Ninety-six of these sit at 9 mm pitch under a pipetting head. Each holds one disposable tip and leads air to it. Zero is the underside of the aluminium head block, and depths run downward.

**Above zero:** an M4 thread, 7.5 deep. At its mouth is a recess of 4.6 diameter, 1.35 deep, for an O-ring of 3 bore and 1 cord. Nothing may rise beyond 6, where the piston's room starts.

**Below zero:** a stripper plate, 5 thick, rests with its top at depth 3 and needs a stop there. Its holes are 5.6. It slides down to push the tips off. A tip's socket is 5.2 wide at the mouth and 4.6 at 10 further in.

Pressing a tip on takes 10.4 N, and pulling it off up to 25 N. The air passage must be at least 1.5. Each must be replaceable singly. Reagent vapour and disinfectant are present. We use 28,800 a year.

Single replacement calls for a screwed part, and the round, tapered form for turning. I use 303 stainless because it machines freely and resists vapour. The bar is 6 mm hexagon, so the spanner flats need no milling.

The hexagon stays for the first 3 mm under the block. It seats on the block, gives the spanner its grip, and stops the stripper plate, whose 5.6 holes cannot pass it. Corner to corner it is 6.9, which leaves 2 between neighbours.

The plate takes the next 5, and 11 remain for the tip: 19 in all. The shank is 5.2 and tapers to 4.6 over the last 10, with a short lead-in at the end.

Above the block face is a neck of 3 diameter, 1.5 long. It squeezes the 1 mm O-ring into 0.8, or 20 %. The M4 thread follows and ends at 6.

A 1.6 bore runs through. The neck keeps 5.1 mm² of metal, so pulling off a tip causes 25 / 5.1 = 5 MPa.

The part in CadQuery (millimetres):

```python
"""Nozzle. Its lower end is at z = 0 and z runs upward; the underside of the block, the brief's zero, is at z = 19."""

import math
import cadquery as cq

TIP_Z = 444
BLOCK_Z = (463, 525)
NOZZLE_D, NOZZLE_TIP, NOZZLE_CONE = 5.2, 4.6, 10
NOZZLE_BORE, NOZZLE_HEX, NOZZLE_FLATS, NOZZLE_NECK, NOZZLE_RELIEF, NOZZLE_THREAD = 1.6, 6, 3, 3, 1.5, 6


def nozzle_tip():
    return [(NOZZLE_TIP / 2 - 0.4, 0), (NOZZLE_TIP / 2, 0.6), (NOZZLE_D / 2, NOZZLE_CONE)]  # takes a 200 microlitre tip


collar = BLOCK_Z[0] - TIP_Z
neck, top = collar + NOZZLE_RELIEF, collar + NOZZLE_THREAD

body = (
    cq.Workplane("XZ")
    .polyline([(0, 0), *nozzle_tip(), (NOZZLE_D / 2, collar), (NOZZLE_NECK / 2, collar), (NOZZLE_NECK / 2, neck), (2, neck), (2, top - 0.5), (1.5, top), (0, top)])
    .close()
    .revolve(360, (0, 0), (0, 1))
)
hexagon = (
    cq.Workplane("XY", origin=(0, 0, collar - NOZZLE_FLATS))
    .polygon(6, 2 * NOZZLE_HEX / math.sqrt(3))
    .extrude(NOZZLE_FLATS)
)
bore = cq.Workplane("XY").circle(NOZZLE_BORE / 2).extrude(top)

result = body.union(hexagon).cut(bore)
```
